- One half of the skin that closes a drone's motor pod below the spinning bell.
- Datum: where the motor's axis meets the arm tube's axis; x outward along the arm, y to this half's side, z up. The other half meets it at y = 0.
- Bell: 152 mm across, lower edge at z = 47.
- Arm tube: 50 mm, leaving toward -x inside a clamp of 60 mm diameter that ends at x = -135.
- Inside the tail: the clamp's screw bosses, out to y = ±40 at x = -92, and on them a speed controller, x = -136 to -79, y = ±43, from z = 32 up.
- Motor mount: M4 thread at (0, 40, 34), facing +y.
- The other half takes 2.9 x 16 tapping screws at x = 62, -45 and -100, z = -41.
- Underneath, a lid covers x = -32 to 48, y = ±22, or a nozzle x = ±31, y = ±23, against a face at z = -48. Four screws enter there, at x = ±22, y = ±13. Through a notch in the nozzle's outer edge a 10 mm hose rises into the pod at about x = 31, y = 0.
- About 430 W of heat must leave the pod; air is drawn in from below the bell.
- Spray, washing, stones.
- 8,000 a year.

The guard carries no flight load. It has to keep its shape beside a hot motor, take knocks and let air and water through. Glass-filled nylon with a 2.5 mm wall suits that, and 8,000 a year pays for the mould.

Air enters by 27 holes of 4.3 mm in the flank. They run along y, as the mould opens, and so do the wells for the screws. Nine 5 mm holes in the sloping belly let wash water out; they run along z, so the mould needs a slide for them. They miss the lowest places: with them alone, water would stand 8 mm deep in the collar and up to 9.5 mm deep in the keel beyond the screw at x = 62. So two notches go through the floor at the joint edge, 5 mm wide and reaching 3 mm in from y = 0, at x = -98 and x = 72. They open toward the joint, so the mould needs no slide for them. The other half needs the same two, which makes each opening 5 x 6 mm.

One M4 screw holds the half to the motor mount. Three tapping screws along the keel pass 3.2 mm holes here and bite in the other half. Their heads sit in wells, so the outside stays smooth.

A window in the keel, 19 mm wide in this half, leaves room for the nozzle's or lid's screws. The lid covers it; beside the nozzle its outer end stays open for the hose. Behind it a collar with two ribs passes round the tube's clamp, about 15 mm clear of it. Its end must stay open, for air enters there too: by about 1,900 mm² in this half, against 390 mm² for the 27 holes.

The part in build123d (millimetres):

```python
"""Guard left."""

import math
from functools import cache
from build123d import *

X, Y, Z = Vector(1, 0, 0), Vector(0, 1, 0), Vector(0, 0, 1)
DRAFT = 1.5
SHUT_OFF = 4  # the lean of an edge along which a mould's halves shut on each other
RIB_R = 0.8
KEEL_Z, KEEL_SCREWS, KEEL_SCREW_Z, GUARD_SCREW_Z, GUARD_SEAT, GUARD_TAIL = -48, (62, -45, -100), -41, 34, 40, -117
GUARD_VENTS, GUARD_VENT_Z = (-18, -6, 6, 18, 32, 44, 56, 68), (-8, 4, 16)
GUARD_COLLAR, GUARD_RIM, GUARD_HEEL, GUARD_FILLET = -82, 1.2, 8, 1
GUARD_ROWS = [  # height, corner radius, half outline from the outer end to the tube
    (45, 60, [(81, 0), (80, 33), (33, 80), (-33, 80), (-66, 48)]),
    (26, 55, [(93, 0), (92, 40), (40, 88), (-36, 88), (-74, 51)]),
    (-18, 50, [(90, 0), (89, 38), (38, 84), (-34, 84), (-72, 48)]),
    (-33, 20, [(86, 0), (85, 22), (68, 37), (-30, 42), (-70, 36)]),
    (KEEL_Z, 15, [(80, 0), (79, 17), (65, 29), (-30, 33), (-70, 29)])]
WALL = 2.5


def spot(at, x=0, y=0, z=0):
    return (at * Pos(x, y, z)).position


def way(at, direction=Z):
    return spot(at, *direction) - at.position


def anticlockwise(points):
    return points[::1 if sum(a[0] * b[1] - a[1] * b[0] for a, b in zip(points, points[1:] + points[:1])) > 0 else -1]


def outline(points, r=0, plane=Plane.XY):
    """A face through (u, v) or (u, v, corner radius); r rounds the other corners."""
    face = Face(Wire.make_polygon([p[:2] for p in anticlockwise(points)]))
    for p in points:
        if radius := p[2] if len(p) > 2 else r:
            face = face.fillet_2d(radius, [face.vertices().sort_by_distance(p[:2])[0]])
    return plane * face


def oblong(u0, u1, v0, v1):
    return [(u0, v0), (u1, v0), (u1, v1), (u0, v1)]


def inset(points, by):
    """An anticlockwise outline, moved in."""
    moved = []
    for a, b, c in zip(points[-1:] + points, points, points[1:] + points[:1]):
        m, n = (Z.cross(Vector(q[:2]) - Vector(p[:2])).normalized() for p, q in ((a, b), (b, c)))
        moved.append(tuple(Vector(b[:2]) + (m + n) * (by / (1 + m.dot(n))))[:2])
    return moved


def prism(points, low, high, plane=Plane.XY, r=0):
    return Solid.extrude(outline(points, r, plane.offset(low)), plane.z_dir * (high - low))


def drafted(points, *heights, plane=Plane.XY, r=0, draft=DRAFT):
    """An outline drawn out of its plane to one height or to two, narrowing by the draft."""
    points, wires = anticlockwise(points), []
    turns = [(Vector(b[:2]) - Vector(a[:2])).cross(Vector(c[:2]) - Vector(b[:2])).Z for a, b, c in zip(points[-1:] + points, points, points[1:] + points[:1])]
    for h in sorted((0, *heights)):
        by = abs(h) * math.tan(math.radians(draft))
        radii = [(radius := p[2] if len(p) > 2 else r) and max(radius - by * math.copysign(1, turn), 0.2) for p, turn in zip(points, turns)]
        wires.append(outline([(*p, c) for p, c in zip(inset(points, by), radii)], plane=plane.offset(h)).outer_wire())
    return Solid.make_loft(wires, ruled=True)


def post(at, d, length, along=Z, draft=0):
    plane = Plane(at, z_dir=along)
    return Solid.make_cone(d / 2, d / 2 - length * math.tan(math.radians(draft)), length, plane) if draft else Solid.make_cylinder(d / 2, length, plane)


def well(at, d, length, r, along=Z, draft=0):
    """The room for a screw's head, its floor rounded into the wall."""
    room = post(at, d, length, along, draft)
    return room.fillet(r, room.edges().sort_by(Axis(at, along))[:1])


def cut(*shapes):
    add(list(shapes), mode=Mode.SUBTRACT)


def inside_corners(part, turn=55):
    """The hollow edges at which two faces turn by more than this angle."""
    sides = {}
    for face in part.faces():
        for edge in face.edges():
            sides.setdefault(edge, []).append(face.normal_at(edge @ 0.5))
    return ShapeList(e for e, n in sides.items() if n[0].get_angle(n[-1]) > turn and n[0].cross(n[-1]).dot(e % 0.5) < 0)


@cache
def guard_body(wall=0):
    """The +Y half of the pod's skin, or the room inside it."""
    sections = []
    for (z, r, half), lift in zip(GUARD_ROWS, (0.2, -0.2, 0.8, 0.8, 0)):
        a, b = Vector(half[0]), Vector(half[1])
        points = inset([tuple(a + (a - b) * (8 / b.Y))[:2], *half[1:], (GUARD_TAIL - 12, half[-1][1]), (GUARD_TAIL - 12, -8)], wall)
        radii = (0, r - wall, r - wall, r - wall, 12 + wall, 0, 0)
        sections.append(outline([(*q, c) for q, c in zip(points, radii)], plane=Plane.XY.offset(z + lift * wall)).outer_wire())
    return Solid.make_loft(sections, ruled=True).split(Plane(Pos(0, 0, KEEL_Z + 0.3 + wall) * Rot(1, 0, 0)))


def guard_room():
    """The room inside, rounded at the creases above and below the vents."""
    room = guard_body(WALL)
    rows = room.edges().filter_by(Plane.XY).filter_by(lambda e: e.center().Y > 0 and e.center().X > GUARD_TAIL).group_by(Axis.Z, tol_digits=1)
    return room.fillet(2, rows[-2] + rows[-3])


GUARD_END = Plane((GUARD_TAIL, 0, 0), z_dir=way(Rot(0, 0, SHUT_OFF), X))
GUARD_WINDOW = [(-29.5, -1), (46.5, -1), (45, 19, 4), (-28, 19, 4)]


def guard_wells(pilot):
    """Screw wells, all along Y."""
    floor = 10 if pilot else 3
    return ([well((x, floor, KEEL_SCREW_Z), 6.4, 40, 0.4, Y, -0.6) for x in KEEL_SCREWS] + [post((x, 0, KEEL_SCREW_Z), 2.4 if pilot else 3.2, 11, Y) for x in KEEL_SCREWS]
            + [well((0, GUARD_SEAT + 3, GUARD_SCREW_Z), 8, 55, 0.5, Y, -0.6), post((0, GUARD_SEAT + 0.2, GUARD_SCREW_Z), 4.4, 4, Y)])


def guard_vents():
    """Short pins of cavity and core meet end to end in the middle of the wall."""
    places = [(x, z) for z in GUARD_VENT_Z for x in GUARD_VENTS] + [(x, GUARD_SCREW_Z) for x in GUARD_VENTS[3:6]]
    return [post((x, GUARD_SEAT, z), 4.3, 55, Y) for x, z in places]


def guard_heel(wall=0):
    """The collar round the clamp hangs below the keel."""
    side = [(GUARD_TAIL + 1, KEEL_Z + 2 + 2 * wall), (GUARD_TAIL + 7, KEEL_Z - GUARD_HEEL), (GUARD_COLLAR - 5, KEEL_Z - GUARD_HEEL), (GUARD_COLLAR + 3, KEEL_Z + 2 + 2 * wall)]
    return drafted(inset(side, wall), wall - 24, plane=Plane.XZ.offset(1))


def guard_drains():
    """Holes in the belly, and notches in the joint edge that empty the collar and the keel's outer end."""
    notches = [prism([(x - 2.6, -1), (x + 2.6, -1), (x + 2.3, 3, 1), (x - 2.3, 3, 1)], z - 1, z + 5) for x, z in ((-98, KEEL_Z - GUARD_HEEL), (72, KEEL_Z))]
    return notches + [post((x, y, KEEL_Z - 8), 5, 40) for y, row in ((54, (-32, -14, 4, 22, 40)), (68, (-23, -5, 13, 31))) for x in row]


@cache
def guard(pilot):
    with BuildPart() as p:
        add([guard_body(), guard_heel()])
        add([guard_body(-GUARD_RIM) & drafted(oblong(x, x + 6, KEEL_Z + 3, GUARD_SCREW_Z + 8), -70, plane=Plane.XZ, r=1.8, draft=1) for x in (GUARD_TAIL + 1, GUARD_COLLAR - 3)])
        fillet(inside_corners(p.part), RIB_R)
        bosses = [post((x, -1, KEEL_SCREW_Z), 10.6, 45, Y, -0.6) for x in KEEL_SCREWS] + [post((0, GUARD_SEAT + 0.2, GUARD_SCREW_Z), 12.4, 55, Y, -0.6)]
        cut(guard_room().fuse(guard_heel(WALL)).cut(*bosses))
        split(bisect_by=Plane.XZ, keep=Keep.BOTTOM)
        split(bisect_by=GUARD_END)
        fillet(inside_corners(p.part), GUARD_FILLET)
        cut(prism(GUARD_WINDOW, KEEL_Z - 1, KEEL_Z + 5), *guard_wells(pilot), *guard_vents(), *guard_drains())
    return p.part


result = guard(False)
```
